- Links two steel shafts of a toy's hand drive end to end. One belongs to the gear unit, the other to the knob unit.
- A child pushes the units together without lining up the shafts, at any angle of turn, and pulls them apart again.
- Datum: the gear unit's end wall. The first shaft's end is 4.55 mm out, the second's 11.45 mm, and the knob unit's wall 16 mm.
- Both shafts are 3 mm and knurled at the end.
- The room round them is a 9.6 mm bore.
- Torque is 0.05 N m either way. The shafts float endways by a few tenths, and nothing may bind.
- Two per toy, 40,000 a year; one shape for both ends is preferred.

One self-mating shape needs dogs that fill half the circle. Three dogs of 60° each do that, with 0.26 mm of play between neighbours. Their last 1.5 mm comes to a point, by which two couplers turn each other into line. The points end in flats 0.05 mm wide at most. Flats of 0.2 mm would stand on each other within 6° of tip on tip, or in one push of ten, until the knob is turned a little. No point is moulded quite sharp, so "any angle" isn't wholly met: 0.05 mm leaves 1.5° either way, or one push in forty, where the knob still wants a touch.

The body is 8 mm across, which leaves 0.8 mm all round in the bore. It is 5.1 mm long with a blind hole 4.1 mm deep, 0.04 mm tight on the knurl. With the shaft bottomed, the coupler stands 0.45 mm off its wall, so the shaft can float.

The dogs are 4.6 mm high. Their tips stop 0.3 mm short of the opposite body, and the full flanks overlap by 1.3 mm. Each dog carries 0.05 N m / 2.9 mm / 3 = 6 N on nearly 3 mm², about 2 MPa.

Acetal slides well dry. Injection moulding, parted at the foot of the dogs, needs no slides.

CAD program (CadQuery, mm):

```python
"""Coupler."""

from math import cos, radians, tan
import cadquery as cq

PLAY = 0.2  # running fits
SHAFT_D = 3
SHAFT_TIGHT = 0.04  # on the knurls
SEAT_LENGTH = 7  # the most for a press fit on a shaft; this hole has 3.7
COUPLER = (8, 5.1)
COUPLER_BORE = 4.1  # deep
DOGS = 3
DOG_HEIGHT = 4.6
DOG_POINT = 1.5
DOG_FLAT = 0.05  # across a point's end, at most: the wider the flats, the more often they stand on each other


def turned(points):
    """A round feature about Z, from the radii and heights of its half section."""
    return cq.Workplane("XZ").polyline(points).close().revolve(360, (0, 0), (0, 1))


def shaft_seat(z0, z1, d=SHAFT_D):
    """A hole that is tight on a knurl at z1, and opens toward z0."""
    r, sense = (d - SHAFT_TIGHT) / 2, 1 if z1 > z0 else -1
    grip = min(SEAT_LENGTH, abs(z1 - z0) - 0.4)
    return turned([(0, z0), (r + 0.3, z0), (r, z1 - grip * sense), (r, z1), (0, z1)])


def make_coupler():
    """Three pointed dogs turn their twin into line as it is pushed on, and then lie between its dogs with play.
    The shaft enters at z = 0, which lies 0.45 mm off the wall of the coupler's own unit; the dogs look along +z."""
    r, length, tip = COUPLER[0] / 2, COUPLER[1], COUPLER[1] + DOG_HEIGHT
    inner, half = SHAFT_D / 2 + 0.3, 90 / DOGS
    sections = []
    for z, angle, less in ((length, half, PLAY / 2), (tip - DOG_POINT, half, PLAY / 2 + 0.04), (tip, 0, -DOG_FLAT / 2)):
        flank = [(x, x * tan(radians(angle)) - less / cos(radians(angle))) for x in (inner / 2, r)]
        points = [(x, -y, z) for x, y in flank] + [(x, y, z) for x, y in flank[::-1]]
        sections.append(cq.Wire.makePolygon([cq.Vector(*p) for p in points], close=True))
    dog = cq.Workplane(obj=cq.Solid.makeLoft(sections, True)).intersect(
        turned([(inner, length), (r - 0.05, length), (r - 0.15, tip), (inner + 0.1, tip)])
    )

    coupler = turned([(0, 0), (r - 0.1, 0), (r, length), (0, length)])
    for i in range(DOGS):
        coupler = coupler.union(dog.rotate((0, 0, 0), (0, 0, 1), half + i * 360 / DOGS))
    return coupler.cut(shaft_seat(0, COUPLER_BORE))


result = make_coupler()
```
